An absolute encoder sits on the end of a drive shaft whose axis runs level, 72 mm below the underside of a welded steel deck, and something must stop its housing from turning with the shaft. Its 1 mm thick tether points straight up, is 14 mm wide and takes an M4 x 6 screw 46 mm above the axis; behind the tether's plane a 26 mm clamp ring turns with the shaft. The load is bearing drag of a few newtons, the same spot should also offer an M4 point for the machine frame's earth lug, 8.5 mm across, and the yearly need is 120.

With the tether screw 72 − 46 = 26 mm below the deck, a short plate hanging from the deck does the job. I cut it by laser from 4 mm S235 and weld its top edge to the underside.

The plate is 50 mm wide and 36 mm deep. It ends 10 mm below the tether screw and stays 23 mm above the turning clamp ring.

Both M4 threads go right through the 4 mm plate, one diameter of thread, which suits these light loads. The earth thread lies 18 mm to one side and 14 mm below the deck. An 8.5 mm lug there clears the 14 mm tether by almost 7 mm, so either can be undone alone. The welded joint gives the earth a direct path into the frame, but only if the lug sits on bare steel. The frame is painted after welding, so both threads must be plugged first, and a spot 10 mm across around the earth thread, on the tether's side, must be masked.

The model, in CadQuery:

```python
"""Encoder tab, drawn lying flat: y points up when it is fitted.

y = 0 is the top edge, welded to the deck's underside; x = 0 lies straight above the shaft's axis.
The tether and the earth lug lie on the face at z = 4.
"""

import cadquery as cq

CASE_HALF = 72
TETHER = 46
TAB_T, TAB_W, TAB_H, TAB_EARTH = 4, 50, 36, (-18, -14)

tab = cq.Workplane("XY").box(TAB_W, TAB_H, TAB_T, centered=(True, True, False)).translate((0, -TAB_H / 2, 0))
holes = (
    cq.Workplane("XY")
    .pushPoints([(0, TETHER - CASE_HALF), TAB_EARTH])
    .circle(4 / 2)
    .extrude(TAB_T)
)

result = tab.cut(holes)
```
